- Front rail of a machine hood that swings up. The operator lifts the hood by it, anywhere along its length.
- It joins two side arms 1,484 mm apart, for good.
- Datum: the rail's lower rear edge. The hood's front plane lies 18 mm ahead. A window stands on the rail 100 mm up. The rail's underside rests on rubber when shut.
- A lock strike sits on the rear face, 19 mm from one end, on two M5 screws 18 and 78 mm up. The lock holds 1,000 N.
- A flat scale strip, 58 mm high, is bonded to the front, from 2 mm up.
- Bare hands, so no sharp edges.
- 600 a year.

The section is the same from end to end, and 600 rails are some 890 m a year. That pays for an extrusion die, which is a small tool. 6063-T6 extrudes with thin walls and can be welded to the arms.

The rail is a hollow box with 3 mm walls. Along its top a lip stands 24 mm proud, so fingers hook under it at any place. Its edges are rounded by 6 and 12 mm. Below the lip the front stays flat for the scale strip.

Three millimetres are too few for M5 threads under the lock's pull. The die therefore thickens the rear wall to 8 mm in two lands, at 18 and 78 mm up, which gives ten turns of thread. If someone heaves with 1,000 N at mid-length, the rear wall alone would see 371,000 / 5,000 = 74 MPa.

CAD program (CadQuery, mm):

```python
"""Hood band. The red front rail, whose lip is the hood's handle.

It is drawn where it sits in the machine: x runs along the rail from its middle, the front faces -y,
and the datum, the lower rear edge, lies at y = -815, z = 930.
HALF_D sets its front face, ARM_X its length, and HOOD_SWITCH_X, STRIKE_Y and STRIKE_Z the place of its threads."""

import cadquery as cq


def prism(a, b, corners):
    """Extrudes a (y, z) outline along X from a to b; the third number on a corner is its radius."""
    body = cq.Workplane("YZ", origin=(a, 0, 0)).polyline([corner[:2] for corner in corners]).close().extrude(b - a)
    for y, z, radius in corners:
        body = body.edges(cq.selectors.NearestToPointSelector(((a + b) / 2, y, z))).fillet(radius)
    return body


HALF_D = 833
BAND_Z, ARM_X = (930, 1030), 742
BAND_LIP = [(-857, BAND_Z[1], 12), (-857, 998, 6), (-HALF_D, 994, 2)]
BAND_OUTLINE = [(-HALF_D, BAND_Z[0], 1), (-815, BAND_Z[0], 1), (-815, BAND_Z[1], 1), *BAND_LIP]
STRIKE_Z, BAND_LAND_T = (948, 1008), 8   # the band's rear wall is thickened to a land for each of the strike's screws
BAND_LANDS = [[(-818, z - 5, 1), (-815 - BAND_LAND_T, z - 5, 1), (-815 - BAND_LAND_T, z + 5, 1), (-818, z + 5, 1)] for z in STRIKE_Z]
BAND_VOIDS = [[(-830, 933, 2), (-818, 933, 2), *BAND_LANDS[0], (-818, 991, 2), (-830, 991, 2)],
              [(-832, 997, 2), (-818, 997, 2), *BAND_LANDS[1], (-818, 1027, 2), (-854, 1027, 9), (-854, 1000.5, 3)]]
HOOD_SWITCH_X = (711, 735)
STRIKE_Y = -815

part = prism(-ARM_X, ARM_X, BAND_OUTLINE)
for void in BAND_VOIDS:
    part = part.cut(prism(-ARM_X, ARM_X, void))

# Tapped holes M5, through the lands
threads = (
    cq.Workplane("XZ", origin=(0, STRIKE_Y + 0.5, 0))
    .pushPoints([(sum(HOOD_SWITCH_X) / 2, z) for z in STRIKE_Z])
    .circle(5 / 2)
    .extrude(BAND_LAND_T + 1)
)

result = part.cut(threads)
```
